- Housing of a small electric gripper, between its drive and the robot's bracket. Indoors; 150 N presses down on it. 3,000 a year.
- Datum: centre of the lower end, z up. Height 64 mm; window face at x = 26.75.
- Inside: drive, 24 across, at x = -3.25; controller carrier, 32 wide, from x = 9.5, with parts to 16.2.
- Both y faces: M4 at x ±21.75, z 15.5 and 45.5, also for M3 bolts right through; 3 mm pins at z 30.5.
- Window face: M4 at y ±15, z 20.5 and 40.5; pins at z 30.5; 5 mm light window at z 37.5.
- Opposite face: opening 14 x 12 at z 25; M2.5 at y ±12.5, z 10 and 28.
- Bottom: M4 (±22.5, ±6), pins (±22.5, 0), M2.5 (±22.5, ±14).
- Top: M3 (±21.5, ±12), 3 mm dowels (21.5, 6) and (-21.5, -6).

The inside is one constant section from end to end, so I extrude it in 6063-T6, saw it to length, mill the ends and holes, and anodise it. At 3,000 a year the die pays. Milling a cavity with 2.5 mm corners through 64 mm would need a long 5 mm cutter.

The cavity is 37.5 x 33 mm, which gives the 32 mm carrier 0.5 mm on each side. The end walls are 8 mm thick, because every hole falls in them: an M4 thread at x = 21.75 leaves 1 mm to the cavity. The side walls carry no screws and are 2.5 mm, or 2 mm under the shallow recess.

Holes from different faces cross the same wall. The window face's M4 threads are 5 mm deep and pass the M4 threads from the sides with 1 mm of metal between. Its pin holes are 2.5 mm deep and stop 1 mm short of those from the sides.

The part in FreeCAD (millimetres):

```python
"""Body."""

import FreeCAD as App
import Part
from FreeCAD import Vector

SCREWS = {
    2: dict(pitch=0.4, clear=2.4, bore=4.2, head=3.8, key=1.5, cone=4.5),
    2.5: dict(pitch=0.45, clear=2.9, bore=5.0, head=4.5, key=2.0, cone=5.6),
    3: dict(pitch=0.5, clear=3.4, bore=6.0, head=5.5, key=2.5, cone=6.7),
    4: dict(pitch=0.7, clear=4.5, bore=7.5, head=7.0, key=3.0, cone=9.0),
}
EDGE = 0.3  # broken edges and lead-ins
BODY_X, BODY_Y, BODY_H = 53.5, 38, 64
BODY_CORNER = 1
RECESS_DEEP, RECESS_BROAD, RECESS_NARROW = 0.5, 31, 20
CAVITY_X, CAVITY_Y, CAVITY_R = 37.5, 33, 2.5
MOUNT_THREAD, MOUNT_THROUGH = 4, 3.3  # M4, drilled through for M3 bolts
MOUNT_LEVEL = 35  # height of the pin holes; every LEVEL counts from the underside of the bottom cover, COVER_T below the body's lower end
BROAD_PITCH, BROAD_RISE, BROAD_DEEP = 43.5, 30, 8
NARROW_PITCH, NARROW_RISE, NARROW_DEEP = 30, 20, 5
PIN_D, BROAD_PIN_DEEP, NARROW_PIN_DEEP = 3, 3, 2.5
FOOT_X, FOOT_Y, FOOT_DEEP, FOOT_PIN_DEEP = 45, 12, 8, 4  # mounting holes in the bottom
HATCH_Y, HATCH_Z, HATCH_R = 14, 12, 3.5  # way for the supply lead
WINDOW_LEVEL, WINDOW_D, WINDOW_STEM, WINDOW_SEAT = 42, 5, 4, 1.5
COVER_T = 4.5
COVER_SCREW = 2.5
COVER_SCREW_Y = 28
COVER_THREAD_DEEP = 6.5
SIDE_LEVEL = 23.5
SIDE_SCREW = 2.5
SIDE_SCREW_Y = 25
SIDE_SCREW_Z = 18
SIDE_THREAD_DEEP = 6
INLET_LEVEL = 29.5
PLATE_SCREW = 3
PLATE_SCREW_X = 43
PLATE_SCREW_Y = 24
PLATE_THREAD_DEEP = 7
DOWEL_IN = 4
DOWEL_Y = 6
DOWEL_PRESS = 2.98


def grid(across, along, about=(0, 0)):
    return [(about[0] + i * across / 2, about[1] + k * along / 2) for i, k in ((-1, -1), (1, -1), (1, 1), (-1, 1))]


BROAD_THREADS = grid(BROAD_PITCH, BROAD_RISE, (0, MOUNT_LEVEL - COVER_T))
BROAD_PINS = [(k * BROAD_PITCH / 2, MOUNT_LEVEL - COVER_T) for k in (-1, 1)]
NARROW_THREADS = grid(NARROW_PITCH, NARROW_RISE, (0, MOUNT_LEVEL - COVER_T))
NARROW_PINS = [(k * NARROW_PITCH / 2, MOUNT_LEVEL - COVER_T) for k in (-1, 1)]
SIDE_THREADS = grid(SIDE_SCREW_Y, SIDE_SCREW_Z, (0, SIDE_LEVEL - COVER_T))
FOOT_THREADS = grid(FOOT_X, FOOT_Y)
FOOT_PINS = [(k * FOOT_X / 2, 0) for k in (-1, 1)]
COVER_SCREWS = grid(FOOT_X, COVER_SCREW_Y)
PLATE_SCREWS = grid(PLATE_SCREW_X, PLATE_SCREW_Y)
DOWELS = [(k * PLATE_SCREW_X / 2, k * DOWEL_Y) for k in (-1, 1)]


def upright(origin, across, out):
    """A side face's frame: x across the face, y up, z out of the body."""
    return App.Placement(origin, App.Rotation(across, Vector(0, 0, 1), out, "ZXY"))


FRONT_FACE = upright(Vector(0, -BODY_Y / 2, 0), Vector(1, 0, 0), Vector(0, -1, 0))
BACK_FACE = upright(Vector(0, BODY_Y / 2, 0), Vector(-1, 0, 0), Vector(0, 1, 0))
WINDOW_FACE = upright(Vector(BODY_X / 2, 0, 0), Vector(0, 1, 0), Vector(1, 0, 0))
INLET_FACE = upright(Vector(-BODY_X / 2, 0, 0), Vector(0, -1, 0), Vector(-1, 0, 0))
TOP_FACE = App.Placement(Vector(0, 0, BODY_H), App.Rotation())
BOTTOM_FACE = App.Placement(Vector(0, 0, 0), App.Rotation(Vector(1, 0, 0), 180))


def bored(d, deep, lead=0.0):
    """The room of a hole that goes down from z = 0, with a lead-in."""
    room = Part.makeCylinder(d / 2, deep - lead, Vector(0, 0, -deep))
    if lead:
        room = room.fuse(Part.makeCone(d / 2, d / 2 + lead, lead, Vector(0, 0, -lead)))
    return room


def body_section():
    """The extruded profile."""
    x, y = BODY_X / 2, BODY_Y / 2
    corner = [
        (x - RECESS_DEEP, RECESS_NARROW / 2),
        (x, RECESS_NARROW / 2 + RECESS_DEEP),
        (x, y - BODY_CORNER),
        (x - BODY_CORNER, y),
        (RECESS_BROAD / 2 + RECESS_DEEP, y),
        (RECESS_BROAD / 2, y - RECESS_DEEP),
    ]
    points = [Vector(px, py, 0) for px, py in corner]
    points += [Vector(-px, py, 0) for px, py in reversed(corner)]
    points += [Vector(-px, -py, 0) for px, py in corner]
    points += [Vector(px, -py, 0) for px, py in reversed(corner)]
    return Part.Face(Part.makePolygon(points + points[:1]))


def rounded_rectangle(x, y, r):
    centres = grid(x - 2 * r, y - 2 * r)
    arcs = [
        Part.makeCircle(r, Vector(cx, cy, 0), Vector(0, 0, 1), start, start + 90)
        for (cx, cy), start in zip(centres, (180, 270, 0, 90))
    ]
    edges = []
    for arc, following in zip(arcs, arcs[1:] + arcs[:1]):
        edges += [arc, Part.makeLine(arc.Vertexes[-1].Point, following.Vertexes[0].Point)]
    return Part.Face(Part.Wire(edges))


def tap_drill(d):
    return round(d - SCREWS[d]["pitch"], 2)


def tap_drill_deep(d, deep):
    return deep + 1.6 * SCREWS[d]["pitch"]


def tapped(d, deep):
    """The room of a blind thread, with the drilled hole under it."""
    drilled = tap_drill_deep(d, deep)
    thread = Part.makeCylinder(d / 2, deep, Vector(0, 0, -deep))
    return thread.fuse(Part.makeCylinder(tap_drill(d) / 2, drilled, Vector(0, 0, -drilled)))


def cut_at(shape, room, face, points):
    """Cut the room out of the shape at each point of the face."""
    places = [face * App.Placement(Vector(*p), App.Rotation()) for p in points]
    return shape.cut([room.transformed(place.toMatrix()) for place in places])


body = body_section().extrude(Vector(0, 0, BODY_H))
body = body.cut(rounded_rectangle(CAVITY_X, CAVITY_Y, CAVITY_R).extrude(Vector(0, 0, BODY_H)))
# lead-ins of the cavity
rims = [
    e
    for e in body.Edges
    if min(abs(e.CenterOfMass.z), abs(e.CenterOfMass.z - BODY_H)) < 0.01
    and abs(e.CenterOfMass.x) < CAVITY_X / 2 + 0.01
    and abs(e.CenterOfMass.y) < CAVITY_Y / 2 + 0.01
]
body = body.makeChamfer(EDGE, rims)
# mounting holes in the broad faces
body = cut_at(body, bored(MOUNT_THROUGH, BODY_Y), FRONT_FACE, BROAD_THREADS)
for face in (FRONT_FACE, BACK_FACE):
    body = cut_at(body, bored(MOUNT_THREAD, BROAD_DEEP), face, BROAD_THREADS)
    body = cut_at(body, bored(PIN_D, BROAD_PIN_DEEP, EDGE), face, BROAD_PINS)
# mounting holes and status window in the narrow face
body = cut_at(body, tapped(MOUNT_THREAD, NARROW_DEEP), WINDOW_FACE, NARROW_THREADS)
body = cut_at(body, bored(PIN_D, NARROW_PIN_DEEP, EDGE), WINDOW_FACE, NARROW_PINS)
window = [(0, WINDOW_LEVEL - COVER_T, -RECESS_DEEP)]
body = cut_at(body, bored(WINDOW_D, WINDOW_SEAT), WINDOW_FACE, window)
body = cut_at(body, bored(WINDOW_STEM, (BODY_X - CAVITY_X) / 2), WINDOW_FACE, window)
# hatch and threads for the side cover
hatch = rounded_rectangle(HATCH_Y, HATCH_Z, HATCH_R).extrude(Vector(0, 0, -(BODY_X - CAVITY_X) / 2 - 1))
body = cut_at(body, hatch, INLET_FACE, [(0, INLET_LEVEL - COVER_T)])
body = cut_at(body, tapped(SIDE_SCREW, SIDE_THREAD_DEEP), INLET_FACE, SIDE_THREADS)
# threads and dowel holes for the drive plate
body = cut_at(body, tapped(PLATE_SCREW, PLATE_THREAD_DEEP), TOP_FACE, PLATE_SCREWS)
body = cut_at(body, bored(DOWEL_PRESS, DOWEL_IN + 1, EDGE), TOP_FACE, DOWELS)
# threads for the bottom cover and the bottom mounting
body = cut_at(body, tapped(COVER_SCREW, COVER_THREAD_DEEP), BOTTOM_FACE, COVER_SCREWS)
body = cut_at(body, tapped(MOUNT_THREAD, FOOT_DEEP), BOTTOM_FACE, FOOT_THREADS)
body = cut_at(body, bored(PIN_D, FOOT_PIN_DEEP, EDGE), BOTTOM_FACE, FOOT_PINS)

result = body
Part.show(result)
```
